Please design the upright for the corners of a kitchen trolley, four to each, so 120,000 a year. It gets wiped with wet cloths. It stands on the tray's floor, which is our datum, and the top frame's plates sit on it at 611 mm. Both ends get welded-in threaded fittings, made to suit your part, that add 3 mm of length each. Basket rails are welded across each pair of uprights, centred 304 and 539 mm up. The tray is flat for 17 mm round the upright's axis.

There is no diagonal brace. When someone pushes the trolley's end with 75 N, each upright takes a quarter of it at the top, and the top joint counts as a hinge. The upright itself shouldn't lean more than 4 mm. Keep it light, as the whole trolley must stay under 11 kg.

It works as a cantilever: 18.75 N at 611 mm gives 11.5 N m at the foot. Round tube suits this, as the push can come from any side and the ends need a seat all round.

Tube of 19 x 1 mm in S235 has a section modulus of 242 mm³, so the stress is 47 MPa against 235. Stiffness decides the size. This tube leans 3.0 mm; a 16 x 1 mm tube would lean 5.1 and miss the limit. Each post weighs about 0.27 kg.

The length is 611 less two fittings of 3 mm, so 605 mm. It is sawn from stock with square ends, so that the fittings' flanges bear all round for the weld. There are no holes or flats: the rails are welded to the outside, and a hole would weaken the wall where the post bends. It is powder coated after welding.

The part in FreeCAD (millimetres):

```python
"""Post. Its lower end lies on z = 0, which is 3 mm above the tray's floor: the lower fitting's flange lies between."""

import FreeCAD as App
import Part
from FreeCAD import Vector

HEIGHT = 795
TUBE_D = 19
TUBE_WALL = 1
TRAY_Z = 172  # underside of the tray
FLANGE_T = 3
TRAY_T = 1
PLATE_T = 2
PLATE_DROP = 9  # below the frame's top
PLATE_Z = HEIGHT - PLATE_DROP - PLATE_T  # top of a post
POST_Z = TRAY_Z + TRAY_T
POST_L = PLATE_Z - POST_Z - 2 * FLANGE_T

outer = Part.makeCylinder(TUBE_D / 2, POST_L)
bore = Part.makeCylinder(TUBE_D / 2 - TUBE_WALL, POST_L)
result = outer.cut(bore)

Part.show(result)
```
